Each wheel of a delivery robot turns on a fixed 16 mm steel axle that lies in an aluminium block, open below. This part closes the block and stops the axle from turning or sliding.

Datum: the axle's axis, at the middle of the block's 40 mm width.

- The axle has a flat 6.5 mm below the axis, 9.3 mm wide, along the whole block.
- The block's underside is 5.5 mm below the axis. It has four M6 threads, at ±14 mm across the axle and ±10 mm along it.
- Keys for other screws pass 28 mm to either side of the axis; stay within ±25 mm.
- Stay less than 25 mm below the axis, screw heads included.
- Motor torque: 12 N m, in both directions, without play.
- A kerb puts 620 N upward on the wheel, 48 mm outside the block.
- Road spray; removed whenever a wheel comes off.
- Quantity: 200 a year.

The flat stands 1 mm proud of the block, so a plain plate presses on the axle and never bottoms on the block. That takes up all play.

Four M6 screws at 3 N m give about 2.5 kN each, 10 kN together. To turn, the axle must lift the plate about the flat's edge, 4.7 mm off centre: 10 kN × 4.7 mm = 47 N m, against 12 N m. The kerb load levers the axle's far end down with 620 × 48 / 40 = 740 N, which the screws hardly notice.

Thickness follows from bending between the screws. 5 kN a side gives 58 N m at the middle. On 40 x 8 mm that is 137 MPa, about half of what 6061-T6 bears. A 5 mm plate would see 350 MPa and bend.

The outline is 48 x 40 mm with 5 mm corners and four 6.6 mm holes. It is laser-cut from flat plate and tumbled, since it is handled at every wheel change.

CAD program (build123d, mm):

```python
"""Axle cap. y runs along the axle; z = 0 is the plate's underside, 14.5 mm below the axle's axis, and its top presses on the flat."""

from build123d import *

BLOCK_W = 40
BLOCK_BODY = 40
CAP_T, CAP_PITCH_X, CAP_PITCH_Y = 8, 28, 20  # four M6 at 3 N m press the flat with 10 kN
CLEAR = {3: 3.4, 4: 4.5, 5: 5.5, 6: 6.6}  # clearance holes

with BuildPart() as cap:
    with BuildSketch():
        RectangleRounded(BLOCK_BODY + 8, BLOCK_W, 5)
        with GridLocations(CAP_PITCH_X, CAP_PITCH_Y, 2, 2):
            Circle(CLEAR[6] / 2, mode=Mode.SUBTRACT)
    extrude(amount=CAP_T)

result = cap.part
```
